This frame holds a therapist's tablet on the back of a walking exoskeleton, so that it stays put at every step and can still be touched, charged and switched on. All positions count from the middle of the holder's flat face, 196 x 112 mm with 8 mm corners, which has M3 threaded inserts at ±93 across and ±42 up. The tablet measures 176 x 104 x 8.5 mm, and a foam cushion must be pressed down until its back stands 2 mm off the face. Its power key, 12 mm long, is on the right edge, 22 mm above the middle. A USB-C plug, 12 mm wide, stands 7 mm out of the left edge at mid-height and reaches 9.5 mm above the face; its lead turns back behind the tablet and goes into the holder through an opening in the face. Hands and disinfectant wipes touch the frame daily; one machine takes one, so 100 a year.

The frame is printed in PA12 and painted: 100 a year would not repay a mould, and the pocket, plug room and key notch come in one piece.

Its outline matches the holder's face and it is 13 mm high. The pocket is 10.5 mm deep, the tablet's 8.5 plus the 2 mm left for the cushion, with 0.3 mm of play all round. Above it a 2.5 mm lip laps the tablet by 4 mm on every side, and the cushion presses the tablet against it. The window is 168 x 96 mm.

The wide ends, 9.7 mm each, take the screws, with heads sunk 5.5 mm. The left end also houses the plug and keeps 2.6 mm of wall outside it. On the right, a notch widens to 26 mm at the outer edge, so a fingertip reaches the key. The front edge is chamfered by 0.8 mm.

The model, in CadQuery:

```python
"""Tablet bezel."""

import math

import cadquery as cq

CUSHION_GAP = 2
TABLET = (176, 104, 8.5)
BEZEL, BEZEL_SUNK = (196, 112, 13), 5.5
BEZEL_HOLES = [(x, y) for x in (-93, 93) for y in (-42, 42)]
TABLET_KEY = (22, 12)  # power key on its right edge: place, length
USB_PLUG = (7, 12, 9.5)
USB_LEAD = (-80, 0, -0.6)


def rounded_box(length, width, height, r):
    """A block standing on z = 0 with rounded upright edges."""
    return cq.Workplane("XY").box(length, width, height, centered=(True, True, False)).edges("|Z").fillet(r)


def usb_room(height):
    x0, x1 = -TABLET[0] / 2 - USB_PLUG[0] - 0.4, USB_LEAD[0] + 4
    return (
        cq.Workplane("XY")
        .box(x1 - x0, USB_PLUG[1] + 0.8, height, centered=(False, True, False))
        .translate((x0, 0, 0))
    )


def key_room(height):
    """A fingertip reaches the power key."""
    x0, x1 = TABLET[0] - BEZEL[0] / 2, BEZEL[0] / 2
    wide = (TABLET_KEY[1] + 14) / 2
    narrow = wide - (x1 - x0) / math.tan(math.radians(75))
    y = TABLET_KEY[0]
    return (
        cq.Workplane("XY")
        .polyline([(x0, y - narrow), (x1, y - wide), (x1, y + wide), (x0, y + narrow)])
        .close()
        .extrude(height)
    )


room = CUSHION_GAP + TABLET[2]

bezel = (
    rounded_box(*BEZEL, 8)
    .faces(">Z")
    .chamfer(0.8)
    .cut(rounded_box(TABLET[0] + 0.6, TABLET[1] + 0.6, room, 6))
    .cut(usb_room(room))
    .cut(key_room(room))
    .cut(rounded_box(TABLET[0] - 8, TABLET[1] - 8, BEZEL[2], 3))
    .faces(">Z")
    .workplane(origin=(0, 0, 0))
    .pushPoints(BEZEL_HOLES)
    .cboreHole(3.8, 6.8, BEZEL_SUNK)
)

result = bezel
```
